Each of these pistons pumps oil at up to 270 bar, 50 strokes a second, in a 14.5 mm iron bore that is 49.5 mm deep with an undercut over its last 3.5 mm. Its outer end is a ball in an 11 mm socket of a bronze slipper, which tilts 17.5° and wraps the ball to 2.6 mm behind its centre, where its opening is 9.7 mm wide; that centre moves between 21.5 and 2.5 mm outside the bore's mouth. The piston takes 4.5 kN along its axis and 1.4 kN sideways at the ball, and must pass oil to the slipper. A pump holds nine, which makes 13,500 a year.

High side load and constant sliding call for a hard skin on a tough core: 31CrMoV9, turned, nitrided and ground to 0.03 mm of play in the bore.

Length follows from the two ends of the stroke. With 50 mm from ball centre to end, 28.5 mm stays in the bore when the piston is furthest out, about two diameters. Furthest in, it stops 2 mm short of the floor.

The neck behind the ball is the weak section. The tilted slipper's lip comes within 44° of the piston's axis, so the neck may take 43°, which makes it 7.5 mm thick. There, 4.5 kN gives 110 MPa and the side force at 6 mm about 210 MPa, together 320 MPa.

A blind hole, 8 mm wide and 36 mm deep, takes out about 14 g, which lowers the pull on the slipper. A 2 mm hole carries the oil on through the ball.

CAD program (OpenSCAD, mm):

```openscad
// Piston.

$fn = 96;

FILM = 0.03;  // oil film of a running fit
POINT = 140;  // drill point
PISTON_D = 14.5;
PISTON_L = 50;
BALL_D = 11;
PISTON_HOLLOW = [8, 36];  // diameter, depth
OIL_D = 2;
eps = 0.01;

BALL_R = (BALL_D - 2 * FILM) / 2;
PISTON_R = (PISTON_D - FILM) / 2;

// The point at height z on the outline of a ball about the origin.
function on_ball(r, z) = [sqrt(r * r - z * z), z];

// The outline of the ball from height z1 up to z2.
function ball_arc(r, z1, z2, n = 32) =
    let (a1 = asin(z1 / r), a2 = asin(z2 / r))
    [for (i = [0 : n]) let (a = a1 + (a2 - a1) * i / n) [r * cos(a), r * sin(a)]];

PISTON = concat(
    ball_arc(BALL_R, -5, 4),
    [
        [on_ball(BALL_R, 4)[0], 6],
        [PISTON_R, 8.5],
        [PISTON_R, PISTON_L - 0.5],
        [PISTON_R - 0.5, PISTON_L]
    ]
);

module turned(outline) {
    rotate_extrude() polygon(outline);
}

// A drilled hole from the origin up along z, with its drill point.
module drilled(d, depth) {
    tip = d / 2 / tan(POINT / 2);
    turned([[0, -eps], [d / 2, -eps], [d / 2, depth], [0, depth + tip]]);
}

difference() {
    turned(concat([[OIL_D / 2, -5]], PISTON, [[OIL_D / 2, PISTON_L]]));
    translate([0, 0, PISTON_L])
        rotate([180, 0, 0])
            drilled(PISTON_HOLLOW[0], PISTON_HOLLOW[1]);
}
```
